On the right side of a robot's head sits a lit ear. It also covers the screws of the head's tilt joint, so technicians must be able to pull it off and push it back. 150 a year, painted, indoors.

Depths are from the head's outer face.
- Head: a 3 mm nylon wall, flat here, with an oval opening about 261 × 190 mm. In damp air the opening grows by up to 0.6%.
- Lamp board: 196 × 26 × 1.6 mm, its outer face 8 mm inside the head's face. Two 2.9 mm screws, 184 mm apart, come from within.
- Lens: domed, translucent, 2.5 mm thick, about 151 × 119 mm. It is glued in flush with the ear's surface, and light must reach it from behind.

The ear may stand out 15 mm at most. No fastener may show.

No visible fastener and frequent removal mean a snap fit, and powder-printed PA12 can form domed cover, spigot, spring arms and screw bosses in one piece. At 150 a year it needs no mould.

The cover is 2.5 mm thick, stands out 11 mm and laps 7 mm over the opening's edge. A spigot 9.5 mm deep enters with 0.3 mm of play.

Four arms are slit from the spigot, each with a barb that catches 2.0 mm behind the wall. A swollen opening grows 261 × 0.006 / 2 = 0.8 mm a side, which leaves a centred ear 1.2 mm. But the ear's weight lets it sink onto the opening's lower edge, by 0.3 mm of play and 190 × 0.006 / 2 = 0.6 mm of growth, so the upper barbs keep only about 2.0 - 0.6 - 0.9 = 0.5 mm behind the wall. A print that comes out 0.3% small takes another 190 × 0.003 = 0.6 mm, and the ear's top can then come loose. The arms are 22 mm long and 2.2 mm thick, so they strain about 1.5 × 2.2 × 2.0 / 22² = 1.4% on the way in. So BARB_CATCH must go from 2 to 2.5: the upper barbs then keep 0.5 + 0.5 - 0.6 = 0.4 mm even on a small print, and the arms strain 1.5 × 2.2 × 2.5 / 22² = 1.7%, which PA12 bears. The barbs' backs slope 45 degrees, so the ear can be prised off.

The lens rests on a shoulder that reaches 2 mm under its edge; inside that the ear is open to the lamps. Two bosses with 2.3 mm holes take the board's screws.

The model, in CadQuery:

```python
"""Right ear, drawn as the left one and mirrored.
The origin lies on the floor between the robot's drive wheels; z is up, the front is -y, the robot's right is -x, and the head's outer face lies at x = -92."""

import math
import cadquery as cq

WALL = 3
PRINT_WALL = 2.5
BOND, PLAY = 0.15, 0.3  # glue line; room round what slides into a printed or routed opening
HEAD_HALF = 92
HEAD_SIDE = [(54, 1397), (95, 1432), (121, 1472), (133, 1518), (126, 1554), (96, 1572), (42, 1575), (-18, 1569),
             (-71, 1559), (-112, 1542), (-137, 1513), (-148, 1463), (-135, 1407), (-99, 1375), (-48, 1365), (7, 1376)]
EAR_RIM, EAR_LAP, EAR_DOME, EAR_CENTRE, EAR_GROOVE = 3, 7, 11, (-15, 1478), 0.76
EAR_LIGHT = [(10, 1436), (-30, 1413), (-74, 1428), (-93, 1472), (-78, 1514), (-27, 1532), (30, 1530), (58, 1506), (42, 1479), (-4, 1473)]
EAR_BOARD_X = 84
EAR_BOARD_AT = (-16, 1488)
EAR_BOARD_PITCH = 184
LENS_LAP = 2
EAR_SPIGOT, EAR_ARM, EAR_SLIT = 9.5, 22, 1.5  # four sprung arms are slit from the spigot
BARB_W, BARB_CATCH, BARB_ROOM = 4, 2, 0.3  # their barbs stay behind the head's wall when its nylon swells; their backs slope, so that the ear can be prised off
PILOT = {2.9: 2.3, 4.2: 3.3}  # for screws that form their thread in nylon
FAR = 700  # further than any piece reaches from its sketch


def steps(first, last, count):
    return [first + (last - first) * k / count for k in range(count + 1)]


def grown(points, by):
    """The points of an outline that runs anticlockwise, moved outward."""
    out = []
    for k, (u, v) in enumerate(points):
        a, b = points[k - 1], points[(k + 1) % len(points)]
        out.append((u + by * (b[1] - a[1]) / math.dist(a, b), v - by * (b[0] - a[0]) / math.dist(a, b)))
    return out


def lofted(rings, arcs=2):
    """A smooth solid through flat rings of points, each drawn as so many arcs."""
    wires = []
    for points in rings:
        n = len(points)
        each = n // arcs
        ways = [(points[(j + 1) % n] - points[j - 1]) * 0.5 for j in range(n)]
        wires.append(cq.Wire.assembleEdges([
            cq.Edge.makeSpline((points + points)[j:j + each + 1], [ways[j], ways[(j + each) % n]],
                               parameters=list(range(each + 1)), scale=False)
            for j in range(0, n, each)]))
    return cq.Solid.makeLoft(wires)


def ear_line(share=1):
    return [(EAR_CENTRE[0] + (y - EAR_CENTRE[0]) * share, EAR_CENTRE[1] + (z - EAR_CENTRE[1]) * share) for y, z in grown(HEAD_SIDE, -EAR_RIM)]


def ear_dome(sunk=0):
    return lofted([[cq.Vector(HEAD_HALF + 1.5 - sunk + (EAR_DOME - 1.5) * (1 - share ** 2), y, z) for y, z in ear_line(share)]
                   for share in steps(1.2, 0.1, 5)])


def outside_dome(x, sunk=0):
    """What lies beyond x and outside the dome."""
    return (cq.Workplane("YZ", origin=(x, *EAR_CENTRE))
            .box(FAR, FAR, 30, centered=(True, True, False))
            .cut(ear_dome(sunk)))


def closed_curve(points, x=HEAD_HALF):
    return (cq.Workplane("YZ", origin=(x, 0, 0))
            .spline(points, periodic=True, parameters=list(range(len(points) + 1)), makeWire=True))


def ear_light(by=0):
    return cq.Workplane("YZ", origin=(HEAD_HALF, 0, 0)).spline(grown(EAR_LIGHT[::-1], by)).close()


def ear_barb_seats():
    """Four places on the spigot's root, each with its x axis outward."""
    roots = grown(HEAD_SIDE, -EAR_RIM - EAR_LAP - PLAY)
    edge = closed_curve(roots).val().Edges()[0]
    out_of_head = cq.Vector(1, 0, 0)
    seats = []
    for k in range(1, len(roots), 4):
        way = edge.tangentAt(k, mode="parameter")
        seats.append(cq.Location(cq.Plane((HEAD_HALF, *roots[k]), way.cross(out_of_head), out_of_head)))
    return seats


def ear_barb():
    """A lead-in of about 30 degrees, and a back of 45."""
    back, tip = PLAY - WALL - BARB_ROOM, PLAY + BARB_CATCH
    return (cq.Workplane("XZ")
            .polyline([(-PLAY, back + PLAY), (-PLAY, -EAR_SPIGOT), (tip, back - tip)]).close()
            .extrude(BARB_W / 2, both=True))


def ear_slits():
    """The two slits that free an arm, seen from its barb's seat."""
    free_end = BARB_W / 2 + EAR_SLIT
    along = (cq.Workplane("XY", origin=(0, -EAR_ARM, -0.5 - EAR_SLIT))
             .box(EAR_ARM, EAR_ARM + free_end, EAR_SLIT, centered=(True, False, False)))
    across = (cq.Workplane("XY", origin=(0, BARB_W / 2, -0.5 - EAR_SPIGOT))
              .box(EAR_ARM, EAR_SLIT, EAR_SPIGOT, centered=(True, False, False)))
    return along.union(across)


def make_left_ear():
    ear = closed_curve(ear_line()).extrude(20)

    # spigot
    ear = ear.union(closed_curve(grown(HEAD_SIDE, -EAR_RIM - EAR_LAP - PLAY)).extrude(-EAR_SPIGOT))

    hollow = (closed_curve(grown(HEAD_SIDE, -EAR_RIM - EAR_LAP - PRINT_WALL), HEAD_HALF - EAR_SPIGOT)
              .extrude(20 + EAR_SPIGOT)
              .cut(outside_dome(HEAD_HALF - 1.5, PRINT_WALL)))
    ear = ear.cut(hollow)

    seats, slits, barb = ear_barb_seats(), ear_slits().val(), ear_barb().val()
    for seat in seats:
        ear = ear.cut(slits.moved(seat))
    for seat in seats:
        ear = ear.union(cq.Workplane(obj=barb.moved(seat)))

    # bosses of the lamp board
    board = cq.Workplane("YZ", origin=(EAR_BOARD_X, *EAR_BOARD_AT)).rarray(EAR_BOARD_PITCH, 1, 2, 1)
    ear = ear.union(board.circle(3.5).extrude(24))

    ear = ear.cut(outside_dome(HEAD_HALF + 0.5))

    # the groove round the light
    groove = (closed_curve(ear_line(EAR_GROOVE + 0.03), HEAD_HALF + 1).extrude(20)
              .cut(closed_curve(ear_line(EAR_GROOVE), HEAD_HALF + 1).extrude(20))
              .cut(ear_dome(1)))
    ear = ear.cut(groove)

    # a shoulder for the lens
    shoulder = (ear_light(LENS_LAP).extrude(20)
                .intersect(cq.Workplane(obj=ear_dome(PRINT_WALL - 1)))
                .cut(ear_dome(PRINT_WALL + 1.5)))
    ear = ear.union(shoulder)
    ear = ear.cut(ear_light(0.2).extrude(20).cut(ear_dome(PRINT_WALL + BOND)))
    ear = ear.cut(ear_light(-LENS_LAP).extrude(20))

    return ear.cut(board.circle(PILOT[2.9] / 2).extrude(9))


left = make_left_ear()

result = left.mirror("YZ")
```
